The right leg of a survey drone's arch tail rises inward at 45° from a 16 mm carbon boom and must come off it again; 50 a year. With x up the leg from the boom's axis and y forward, the boom ends at y = −632 and has a 3.1 mm cross hole at y = −618, a rotor disc sweeps to y = −545, the tail's top joins at x = 224 with a symmetric section of 99 mm chord and 10 mm thickness, and a 5 mm spar tube runs from x = 11, y = −657 to x = 242, y = −692 inside the top. The leg carries a control surface between x = 28 and 208, behind 70% of the chord, on three hinges with 12 × 12 × 1 mm leaves at x = 58, 118 and 178, and a 30 × 30 × 10 mm servo, its shaft 58 mm square ahead of the hinge line, that works the surface's horn at x = 46; its lead comes out of the boom's end and parts at an 8 × 20 × 4 mm plug and socket beside the servo; air loads are about 5 N.

Socket, fin, servo bay and hinge seats meet in one place, so I print them as one PA12 piece with a 0.8 mm skin.

The boom enters 76 mm deep into a 19.5 mm sleeve. A slit and a clamp screw at the front take up the play, and a lock screw into the boom's hole stops turning and sliding. The sleeve begins at y = −556, 11 mm behind the rotor disc.

The servo sets the foot's section: 162 mm chord and 17 mm thickness leave room for its 10 mm case between the skins. Its opening is in the outer face, with posts for a cover.

Behind the boom's end a slot leads the cable up into the leg, and a 2 mm web closes the sleeve against dirt. Blocks behind the skin hold the hinge slots, which are cleared of powder with a blade. Two ribs between foot and top carry collars for the spar.

The part in CadQuery (millimetres):

```python
"""Tail leg right."""

import math
import cadquery as cq

SKIN, RIB, EDGE = 0.8, 0.8, 1.0  # wall, rib, trailing edge
BOND, BORE_PLAY, LEAD_IN = 0.2, 0.4, 0.4  # bond line, play of a tube in a printed bore, chamfer of its mouth
M3_CLEAR = 3.4
INSERT_D = 4
TAP_PILOT = 1.7
TAP_POST = 5.5
SLOT_PLAY = 0.3
SPAR_FLOAT = 2
BOOM_D = 16
BOOM_REAR = -632
SLEEVE_D, SLEEVE_BORE, SLIT = 19.5, 16.2, 2.2  # clamp screws take 0.2 N m, on top of the running torque where they have a locknut
LUG_Z, LUG_W, LUG_D = -13, 13, 9
LOCK_SEAT = 13.5
LOCK_BOSS = 8
SOCKET_LOCK_Y = -618
LEAD_SLOT_W = 5
LEAD_SLOT_L = 14
LEAD_OUT_Y = -641
LEG_ANGLE, TAIL_HEIGHT, TAIL_BEND_R, LEG_JOINT = 45, 185, 40, 224
LEG_NOSE, LEG_CHORD, LEG_THICK = -570, 162, 0.105
TOP_NOSE, TOP_CHORD, TOP_THICK = -655, 93, 0.10
LEG_STRAIGHT = TAIL_HEIGHT / math.sin(math.radians(LEG_ANGLE)) - TAIL_BEND_R * math.tan(math.radians(LEG_ANGLE / 2))
SOCKET_FRONT, SOCKET_REAR, SOCKET_LUG_Y, SOCKET_SLIT_END = -556, -753, -583, -625
LEG_FLOOR, SOCKET_WEB_Y, SOCKET_WEB_T = 11, -652, 2  # the web keeps dirt from the lead
TAIL_CONNECTOR_BAY = (-36, -4, 36.5, 52)
SERVO_WINDOW, SERVO_WINDOW_D = (-26, 64), 14  # in the leg's inner face
TAIL_SPAR_D = 5
TAIL_SPAR_FOOT = (11, -657, 0)
TAIL_SPAR_HEAD = (242, -692, 0)
LEG_RIBS = (90, 156)
RUDDER_X = (28, 208)
RUDDER_HINGE = 0.70
RUDDER_HORN_X = 46
RUDDER_HINGES = (58, 118, 178)
HINGE_W = 12
LEAF_L = 12
LEAF_T = 1
END_GAP = 0.5
NOSE_GAP = 0.6
END_WALL = 4
SLOT_WALL = 1.4
SLOT_MOUTH = 0.6
LINK = 58
SERVO_L = 30
SERVO_H = 30
SERVO_AXIS = 7
SERVO_GAP = 4
SERVO_LUG_T = 1.6
SERVO_LUGS = ((8, -37.5), (17, -0.5))  # along the case from the shaft, along the shaft from the arm
TAIL_COVER_SCREWS = [(19, -665), (71, -609)]


def spot(where, *at):
    """The point that lies at these coordinates of a place."""
    return cq.Vector((where * cq.Location(at)).toTuple()[0])


def rod(a, b, d):
    a, b = cq.Vector(a), cq.Vector(b)
    return cq.Solid.makeCylinder(d / 2, (b - a).Length, a, b - a)


def block(x0, x1, y0, y1, z0, z1):
    return cq.Solid.makeBox(abs(x1 - x0), abs(y1 - y0), abs(z1 - z0), cq.Vector(min(x0, x1), min(y0, y1), min(z0, z1)))


def lead_in(at, way, d, size=LEAD_IN):
    """The chamfer at the mouth of a bore that runs from here along way."""
    way = cq.Vector(way).normalized()
    return cq.Solid.makeCone(d / 2 + size + 0.2, d / 2 - 0.2, size + 0.4, cq.Vector(at) - way * 0.2, way)


def patch(x0, x1, y0, y1, z0, z1, r):
    return (
        cq.Workplane(origin=((x0 + x1) / 2, (y0 + y1) / 2, z0))
        .rect(x1 - x0, y1 - y0)
        .extrude(z1 - z0)
        .edges("|Z")
        .fillet(r)
        .val()
    )


def leg(x):
    """Nose, chord and relative thickness of the leg's section at x."""
    k = x / LEG_STRAIGHT
    chord = LEG_CHORD + (TOP_CHORD - LEG_CHORD) * k
    thick = (LEG_CHORD * LEG_THICK * (1 - k) + TOP_CHORD * TOP_THICK * k) / chord
    return LEG_NOSE + (TOP_NOSE - LEG_NOSE) * k, chord, thick


def half_depth(x, y):
    nose, chord, thick = leg(x)
    s = max((nose - y) / chord, 0)
    return 5 * thick * chord * (0.2969 * s**0.5 - 0.126 * s - 0.3516 * s**2 + 0.2843 * s**3 - 0.1036 * s**4) + EDGE * s / 2


def foil_point(x, t, inset=0):
    """t runs from -1 at the lower trailing edge through the nose to 1 at the upper one."""
    nose, chord, _ = leg(x)

    def on_skin(u):
        y = nose - chord * u * u
        return cq.Vector(x, y, math.copysign(half_depth(x, y), u))

    way = (on_skin(t + 1e-4) - on_skin(t - 1e-4)).normalized()
    return on_skin(t) + cq.Vector(0, -way.z, way.y) * inset


def foil_end(x, inset, depth=2.0):
    """Where a hollow section ends: the room between the skins has closed to this depth."""
    if inset <= 0:
        return 1
    nose, chord, _ = leg(x)
    lo, hi = 0.6, 1
    for _ in range(20):
        t = (lo + hi) / 2
        lo, hi = (t, hi) if half_depth(x, nose - chord * t * t) > inset + depth / 2 else (lo, t)
    return lo


def foil_wire(x, inset=0, count=32):
    end = foil_end(x, inset)
    points = [foil_point(x, -end + 2 * end * k / count, inset) for k in range(count + 1)]
    skin = cq.Edge.makeSpline(points, parameters=[float(k) for k in range(count + 1)])
    return cq.Wire.assembleEdges([skin, cq.Edge.makeLine(points[-1], points[0])])


def panel(x0, x1, inset=0):
    return cq.Solid.makeLoft([foil_wire(x0, inset), foil_wire(x1, inset)], True)


def hinge_point(x):
    nose, chord, _ = leg(x)
    return cq.Vector(x, nose - RUDDER_HINGE * chord, 0)


def hinge_way():
    return (hinge_point(RUDDER_X[1]) - hinge_point(RUDDER_X[0])).normalized()


def on_hinge(x):
    """A place on the hinge line: x along the hinge, y toward the nose."""
    return cq.Location(cq.Plane(hinge_point(x), hinge_way(), (0, 0, 1)))


# The horn's place: y toward the servo's shaft, the horn and the arm toward -z
LINKAGE = on_hinge(RUDDER_HORN_X)
LUG_PLACES = [LINKAGE * cq.Location((x, LINK + y, 0)) for y, x in SERVO_LUGS]


def cover_seat(x, y):
    """The flat under a cover screw's head."""
    return cq.Vector(x, y, -half_depth(x, y) - SKIN - 0.6)


def surface_gap(x0, x1, grow=0):
    """All that lies behind the wall ahead of a control surface, with ends square to its hinge."""
    ahead = cq.Vector(-hinge_way().y, hinge_way().x, 0)
    wall = [hinge_point(x) + ahead * (half_depth(x, hinge_point(x).y) + NOSE_GAP + grow) for x in (x0, x1)]
    outline = [(p.x, p.y) for p in (*wall[::-1], *(q - ahead * 70 for q in wall))]
    return cq.Workplane().polyline(outline).close().extrude(20, both=True).val()


def leaf_block(where):
    """What stays solid round the slot of a leaf."""
    return block(-HINGE_W / 2 - SLOT_WALL, HINGE_W / 2 + SLOT_WALL, -LEAF_L, LEAF_L + RIB, -15, 15).moved(where)


def leaf_slot(where, mouth):
    """The slot for a leaf, with a bond line all round; its lead-in begins at mouth from the pin. It is wider than the leaf, as the hinges' spacing strays in printing."""
    half, funnel = LEAF_T / 2 + BOND, LEAF_T / 2 + BOND + SLOT_MOUTH
    side = [(0, funnel), (mouth, funnel), (mouth + SLOT_MOUTH, half), (LEAF_L, half)]
    outline = side + [(y, -z) for y, z in side[::-1]]
    return cq.Workplane("YZ").polyline(outline).close().extrude(HINGE_W / 2 + END_GAP, both=True).val().moved(where)


def bay_webs():
    """What stays solid inside a panel for its control surface: hinge wall and blocks, servo pocket, screw posts."""
    x0, x1 = RUDDER_X
    near, far = LINK - (SERVO_AXIS + SLOT_PLAY), LINK + (SERVO_L - SERVO_AXIS + SLOT_PLAY)
    webs = [surface_gap(x0 - END_WALL, x1 + END_WALL, RIB + 0.05), *(leaf_block(on_hinge(x)) for x in RUDDER_HINGES)]
    webs += [block(-SERVO_GAP - SERVO_H, -SERVO_GAP, y, y + way * 1.2, -15, 15).moved(LINKAGE) for y, way in ((near, -1), (far, 1))]
    webs += [rod(spot(lug, 0, 0, SERVO_LUG_T / 2), spot(lug, 0, 0, 15), TAP_POST) for lug in LUG_PLACES]
    return webs + [rod((x, y, -20), (x, y, 20), TAP_POST) for x, y in TAIL_COVER_SCREWS]


def fit_bay(part):
    """Cuts the control surface's gap, the hinges' slots, the servo's opening and its holes into the panel."""
    part = part.cut(surface_gap(*RUDDER_X)).clean()
    part = part.cut(*(leaf_slot(on_hinge(x), half_depth(x, hinge_point(x).y) + NOSE_GAP - BOND) for x in RUDDER_HINGES)).clean()
    ends = (LINK - (SERVO_AXIS + 0.5), LINK + (SERVO_L - SERVO_AXIS + 0.5))
    part = part.cut(patch(-SERVO_GAP - SERVO_H - 7.5, 3.5, *ends, -20, -3, 1).moved(LINKAGE)).clean()
    part = part.cut(*(rod(spot(lug, 0, 0, 0), spot(lug, 0, 0, 6.3), TAP_PILOT) for lug in LUG_PLACES)).clean()
    seats = [cover_seat(x, y) for x, y in TAIL_COVER_SCREWS]
    return part.cut(*(rod(seat, seat + cq.Vector(0, 0, 7.5), TAP_PILOT) for seat in seats)).clean()


def clamp_lug():
    """The ears under a slit sleeve, with the screw's axis along x."""
    r, top, low = LUG_D / 2, -5.5, -6.5
    # the flanks run from the ears' lower corners tangent to the round end
    lean = math.atan2(low - LUG_Z, LUG_D) - math.acos(r / math.hypot(LUG_D, low - LUG_Z))
    y, z = r * math.cos(lean), LUG_Z + r * math.sin(lean)
    return (
        cq.Workplane("YZ")
        .moveTo(-LUG_D, top)
        .lineTo(LUG_D, top)
        .lineTo(LUG_D, low)
        .lineTo(y, z)
        .threePointArc((0, LUG_Z - r), (-y, z))
        .lineTo(-LUG_D, low)
        .close()
        .extrude(LUG_W / 2, both=True)
        .cut(rod((-LUG_W, 0, LUG_Z), (LUG_W, 0, LUG_Z), M3_CLEAR))
        .val()
    )


def lock_boss(y):
    return rod((BOOM_D / 4, y, 0), (LOCK_SEAT, y, 0), LOCK_BOSS)


def lock_hole(y):
    return rod((0, y, 0), (LOCK_SEAT + 1, y, 0), INSERT_D)


LEG_DOWN = cq.Location((0, 0, 0), (0, 1, 0), -180 - LEG_ANGLE)  # the airframe's axes, seen from a leg


def tail_spar_at(x):
    a, b = cq.Vector(TAIL_SPAR_FOOT), cq.Vector(TAIL_SPAR_HEAD)
    return a + (b - a) * ((x - a.x) / (b.x - a.x))


def tail_collar(x0, x1):
    y = tail_spar_at((x0 + x1) / 2).y
    return block(x0, x1, y - TAIL_SPAR_D - 1, y + TAIL_SPAR_D + 1, -20, 20)


def tail_rib(x, x0, x1):
    """A rib across the room of a shell, with a lightening hole ahead of the spar."""
    nose, chord, _ = leg(x)
    y0, y1 = nose - 8, tail_spar_at(x).y + TAIL_SPAR_D + 3
    high = max(2 * min(half_depth(x, y0 - 3), half_depth(x, y1 + 3)) - 5, 4)
    return (
        cq.Workplane("YZ", origin=(x0, 0, 0))
        .moveTo(nose - chord / 2, 0)
        .rect(chord + 20, 60)
        .moveTo((y0 + y1) / 2, 0)
        .slot2D(y0 - y1, high)
        .extrude(x1 - x0)
        .val()
    )


def make_tail_leg_right():
    room = panel(LEG_FLOOR, LEG_JOINT + 1, SKIN)
    room = room.cut(*(part for x in LEG_RIBS for part in (tail_rib(x, x, x + RIB), tail_collar(x - 2, x + 3)))).clean()
    room = room.cut(tail_rib(LEG_JOINT, LEG_JOINT - RIB, LEG_JOINT + 2), tail_collar(0, 24), tail_collar(LEG_JOINT - 8, LEG_JOINT + 2)).clean()
    room = room.cut(block(RUDDER_X[1], LEG_JOINT + 2, tail_spar_at(LEG_JOINT).y, SOCKET_REAR, -20, 20), *bay_webs()).clean()

    part = panel(0, LEG_JOINT).fuse(
        rod((0, SOCKET_FRONT, 0), (0, SOCKET_REAR, 0), SLEEVE_D),
        clamp_lug().moved(LEG_DOWN * cq.Location((0, SOCKET_LUG_Y, 0))),
    ).clean()
    part = part.fuse(lock_boss(SOCKET_LOCK_Y).moved(LEG_DOWN)).clean()
    part = part.cut(*room.Solids()).clean()
    part = part.cut(
        rod((0, SOCKET_FRONT + 1, 0), (0, BOOM_REAR - END_GAP, 0), SLEEVE_BORE),
        lead_in((0, SOCKET_FRONT, 0), (0, -1, 0), SLEEVE_BORE),
        rod((0, BOOM_REAR, 0), (0, SOCKET_WEB_Y, 0), BOOM_D - 2),
        rod((0, SOCKET_WEB_Y - SOCKET_WEB_T, 0), (0, SOCKET_REAR - 1, 0), BOOM_D),
    ).clean()
    part = fit_bay(part)
    part = part.cut(
        block(-SLIT / 2, SLIT / 2, SOCKET_FRONT + 1, SOCKET_SLIT_END, -25, -5).moved(LEG_DOWN),
        lock_hole(SOCKET_LOCK_Y).moved(LEG_DOWN),
    ).clean()
    part = part.cut(cq.Workplane("YZ", origin=(0, LEAD_OUT_Y, 0)).slot2D(LEAD_SLOT_L, LEAD_SLOT_W).extrude(13).val()).clean()
    _, top, rear, front = TAIL_CONNECTOR_BAY
    part = part.cut(
        patch(*TAIL_CONNECTOR_BAY, -20, -3.5, 1).moved(LINKAGE),
        block(top - 8, top + 1, rear, front, -4, 3).moved(LINKAGE),
        rod((*SERVO_WINDOW, 0), (*SERVO_WINDOW, 15), SERVO_WINDOW_D).moved(LINKAGE),
    ).clean()
    return part.cut(rod(tail_spar_at(TAIL_SPAR_FOOT[0] - SPAR_FLOAT / 2), TAIL_SPAR_HEAD, TAIL_SPAR_D + BORE_PLAY)).clean()


result = cq.Workplane(obj=make_tail_leg_right())
```
